A water jug on a robot's deck stands between two upright sheet rails, and the rear end of the left rail must be tied down to the deck. Take the rail's rear end, its inner face and the deck's top as datums. The rail is 61.5 mm high, has a 2 mm thick foot along its inner side, and offers a 5.5 mm hole 9 mm ahead of its end and 47.5 mm up. The deck has an M5 thread 13 mm behind the rail's end, and a thumb screw with a 20 mm head passes into the frame 35 mm behind it; both lie 15 mm inboard of the inner face. The deck ends 52 mm behind the rail. When a safety rope catches the robot, the jug lifts this end with 168 N. It works outdoors, and 50 are made a year.

The lift enters at the rail's hole and leaves at the thumb screw, 44 mm farther back. An upright gusset carries that in its own plane, so 2 mm of 5052 sheet is enough, laser-cut and folded once.

The upright lies against the rail's inner face. Its front tab is 24 mm high and starts 35.5 mm above the deck, clear of the rail's foot and bend. Behind the rail it comes down to a foot 28 mm wide and 41 mm long, with 5.5 mm holes for both screws. The foot is the weak place: 168 N x 14 mm on 27 mm³ gives 87 MPa. The upright's inner side stays 3 mm clear of the thumb screw's head. The tab's 6.4 mm hole takes a pressed-in M5 nut, so the rail's screw goes in from outside, and the rear edge slopes down.

The model, in CadQuery:

```python
"""Near bracket, for the left rail; the far one is drawn first, and mirrored.

x runs to the rear, y to the right and z up. The rail's rear end is at x = 1020, its inner face at y = -190, and the deck's top at z = 174.5.
"""

import cadquery as cq

CLEAR = {3: 3.4, 4: 4.5, 5: 5.5, 6: 6.6, 8: 9.0, 10: 10.5}  # ISO 273
CLINCH = {4: (5.4, 7.9, 2), 5: (6.4, 8.7, 2), 6: (8.7, 11, 4)}  # self-clinching nuts: hole, body, height
REAR_X = 1070
FRAME_Z = 173
TETHER_X = REAR_X - 15
DECK_T = 1.5
DECK_Z = FRAME_Z + DECK_T
RAIL_T = 2
RAIL_U = 192
RAIL_Z = 236
RAIL_END = 1020
RAIL_SCREW_U = 175
BRACKET_SCREW_X = 1033
BRACKET_PIN, BRACKET_END = (1011, 222), 1064


def make_far_bracket():
    """Gusset that braces the rail's rear end."""
    u, x0, x1 = RAIL_U - RAIL_T, BRACKET_PIN[0] - 10, RAIL_END + 3
    t = RAIL_T
    mid = (x0 + BRACKET_END) / 2

    section = [(u - 28, DECK_Z), (u, DECK_Z), (u, RAIL_Z), (u - t, RAIL_Z), (u - t, DECK_Z + t), (u - 28, DECK_Z + t)]
    angle = (
        cq.Workplane("YZ", origin=(x0, 0, 0))
        .polyline(section)
        .close()
        .extrude(BRACKET_END - x0)
        .edges(cq.selectors.NearestToPointSelector((mid, u, DECK_Z)))
        .fillet(2 * t)
        .edges(cq.selectors.NearestToPointSelector((mid, u - t, DECK_Z + t)))
        .fillet(t)
    )

    shape = [(x1, DECK_Z - 1), (BRACKET_END, DECK_Z - 1), (BRACKET_END, DECK_Z + 12), (x1, RAIL_Z - 2), (x0, RAIL_Z - 2), (x0, RAIL_Z - 26), (x1, RAIL_Z - 26)]
    gusset = (
        cq.Workplane("XZ", origin=(0, u, 0))
        .polyline(shape)
        .close()
        .extrude(40, both=True)
        .edges(cq.selectors.NearestToPointSelector((x1, u, RAIL_Z - 26)))
        .fillet(3)
        .edges("|Y and <X")
        .fillet(3)
    )

    pin = (
        cq.Workplane("XZ", origin=(0, u, 0))
        .pushPoints([BRACKET_PIN])
        .circle(CLINCH[5][0] / 2)
        .extrude(6, both=True)
    )
    screws = (
        cq.Workplane("XY", origin=(0, 0, DECK_Z))
        .pushPoints([(BRACKET_SCREW_X, RAIL_SCREW_U), (TETHER_X, RAIL_SCREW_U)])
        .circle(CLEAR[5] / 2)
        .extrude(6, both=True)
    )
    return angle.intersect(gusset).cut(pin).cut(screws)


part = make_far_bracket()

result = part.mirror("XZ")
```
